A stand's height is locked by two hand screws, one 50 mm above the other on the same side of a pole. Design the grip; one shape must serve both screws.

- It is fixed for good to a steel M8 screw with a hexagon head, 10 mm across flats and 4.5 mm high.
- The screw runs in a steel nut, 14 mm across flats, that stands 6.5 mm off the pole.
- On the lower screw the grip itself must stop on the nut's face, with the underside of the screw's head 5.5 mm from that face.
- Hand torque: 2 N m in normal use, 3 N m at most.
- Fingers need at least 15 mm between the two grips.
- Used daily by many people, indoors.
- 40,000 a year.

Moulding the grip round the screw's head fixes it without another part: the hexagon carries the torque and the plastic shuts over both its faces. Glass-filled nylon, PA6-GF30, is stiff enough for that.

The grip has four lobes and is 33 mm across, which leaves 17 mm to its neighbour. Fingers push on the lobes' flanks, and the centres of opposite lobes lie 23 mm apart, so at 2 N m they push with about 2 / 0.023 = 87 N each.

A solid grip would sink and cool slowly, so it is cored from behind to a 2 mm skirt and a 2.5 mm face. In the middle stands a hub, 15 mm across at its end, with at least 1.7 mm of plastic round the hexagon's corners. It ends 5.5 mm below the head and, on the lower screw, seats on the nut. The skirt reaches 0.5 mm further and passes outside the nut.

Draft of 1° lets it leave the mould, and the face has a 1.2 mm rounded edge.

The model, in CadQuery:

```python
"""Height knob."""

import math

import cadquery as cq

outer_d = 38
boss_h = 6.5
clamp_pad_back = 16.5
knob_d, knob_root_d, lobe_d, lobe_blend, knob_h = 33, 24, 10, 4, 13
knob_wall = 2
knob_hub_d = 15.5
knob_draft = 1
short_hub = 12.5
clamp_spare = 2  # between the upper knob's hub and its weld nut; the lower knob seats on its nut
stud_d = 8
stud_af, stud_head_h, stud_cover = 10, 4.5, 2.5  # the head inside the knob
index_reach = outer_d / 2 + boss_h + short_hub  # from the pole's axis to the knobs' faces
clamp_reach = index_reach + clamp_spare
clamp_stud_l = clamp_reach - stud_cover - stud_head_h - clamp_pad_back  # from under the head


def hexagon(af):
    return cq.Workplane("XY").polygon(6, af / math.cos(math.pi / 6))


def star(inset):
    outline = (
        cq.Sketch()
        .circle(knob_root_d / 2 - inset)
        .parray((knob_d - lobe_d) / 2, 0, 360, 4)
        .circle(lobe_d / 2 - inset)
        .reset()
        .clean()
        .vertices()
        .filter(lambda v: min(abs(v.Center().x), abs(v.Center().y)) > 1)
        .fillet(lobe_blend + inset)
        .reset()
    )
    return cq.Workplane("XY", origin=(0, 0, -knob_h)).placeSketch(outline)


def grip(hub_l):
    """A four-lobed grip with its face at z = 0, cored from below round a hub."""
    hub = cq.Solid.makeCone(
        knob_hub_d / 2 - 0.25,
        knob_hub_d / 2,
        hub_l - stud_cover,
        pnt=cq.Vector(0, 0, -hub_l),
    )
    return (
        star(0)
        .extrude(knob_h, taper=knob_draft)
        .faces(">Z")
        .edges()
        .fillet(1.2)
        .cut(star(knob_wall).extrude(knob_h - stud_cover, taper=knob_draft))
        .union(cq.Workplane(obj=hub))
        .edges()
        .filter(lambda e: abs(e.Center().z + stud_cover) < 0.01)
        .fillet(0.6)
    )


def knob_stud(length):
    """M8, with z = 0 under its head."""
    head = hexagon(stud_af).extrude(stud_head_h)
    return cq.Workplane("XY").circle(stud_d / 2).extrude(-length).union(head)


def make_clamp_stud():
    """The upper screw. Its head and the shank next to it shape the grip's cavity; the lower screw is the same there."""
    return knob_stud(clamp_stud_l)


result = grip(short_hub).cut(make_clamp_stud().translate((0, 0, -stud_cover - stud_head_h)))
```
